This part holds a drive servo against the inner face of a small indoor robot's side wall and takes its stall torque of 0.54 N m; two are needed a year. From the point where the wheel axis crosses that face, the servo's 20 x 40 mm case stands upright with its centre 10 mm above, and its 48 x 10 mm hole pattern shares that centre; beyond the lugs' mounting face the output boss projects 8.5 mm, a 1.5 mm rib runs along the lugs between the holes, and the supplied No. 2 self-tapping screws reach 8.6 mm. The wall has two holes for 3 mm pins, 11 mm to either side and 18.1 mm below the axis, while the floor plate lies 24.1 mm below, metal braces stand 17 mm to either side, and another brace ends 38.4 mm above.

The servo's nose must fit between its lugs and the wall, so thickness comes first. Plywood 9 mm thick leaves 0.5 mm between the output boss and the wall, and the screws' 8.6 mm reach stops short of it too. Wood also takes the self-tapping screws directly, in 1.6 mm pilots.

The outline and openings are laser-cut, which needs no tooling for two pieces; the small holes are drilled. The case opening is 20.4 x 40.4 mm, and a narrow slot above and below it clears the lug ribs so that the lugs sit flat.

At stall, the screw pairs 48 mm apart carry about 540 / 48 = 11 N each. A width of 32 mm leaves 5.8 mm of wood beside the case and 1 mm to each brace. The plate stands on the floor and ends 0.2 mm under the upper brace. Two 3.1 mm holes take the pins, which line the servo up with the wheel axis while the glue sets.

CAD program (build123d, mm):

```python
"""Servo mount, drawn flat: x along the wall, y the height above the ground, z through the thickness. The wheel axis is at x = 0, y = AXLE_Z (41.1)."""

from build123d import *

PLY = 3
PLAY = 0.2
BASE_Z = 14
BASE_TOP = BASE_Z + PLY
DOWEL_HOLE = 3.1
DOWEL_X = 11
DOWEL_Z = 23
MOUNT_T, MOUNT_W, MOUNT_TOP, MOUNT_PILOT = 9, 32, 79.3, 1.6
SERVO_L = 40
SERVO_W = 20
SERVO_NOSE = 10
LUG_PITCH = (48, 10)
LUG_RIB = 1.5
SERVO_MID = SERVO_L / 2 - SERVO_NOSE
LUG_HOLES = [(SERVO_MID + i * LUG_PITCH[0] / 2, j * LUG_PITCH[1] / 2) for i in (-1, 1) for j in (-1, 1)]
TYRE_R = 38.1
TREAD_T = 3
AXLE_Z = TYRE_R + TREAD_T
SIDES = (1, -1)

with BuildPart() as p:
    with BuildSketch():
        with Locations((0, BASE_TOP)):
            Rectangle(MOUNT_W, MOUNT_TOP - BASE_TOP, align=(Align.CENTER, Align.MIN))
        with Locations((0, AXLE_Z + SERVO_MID)):
            Rectangle(SERVO_W + 2 * PLAY, SERVO_L + 2 * PLAY, mode=Mode.SUBTRACT)
            Rectangle(LUG_RIB + 3 * PLAY, LUG_PITCH[0] + 3 * PLAY, mode=Mode.SUBTRACT)
    extrude(amount=MOUNT_T)
    with Locations(*[(y, AXLE_Z + x) for x, y in LUG_HOLES]):
        Hole(MOUNT_PILOT / 2)
    with Locations(*[(s * DOWEL_X, DOWEL_Z) for s in SIDES]):
        Hole(DOWEL_HOLE / 2)

result = p.part
```
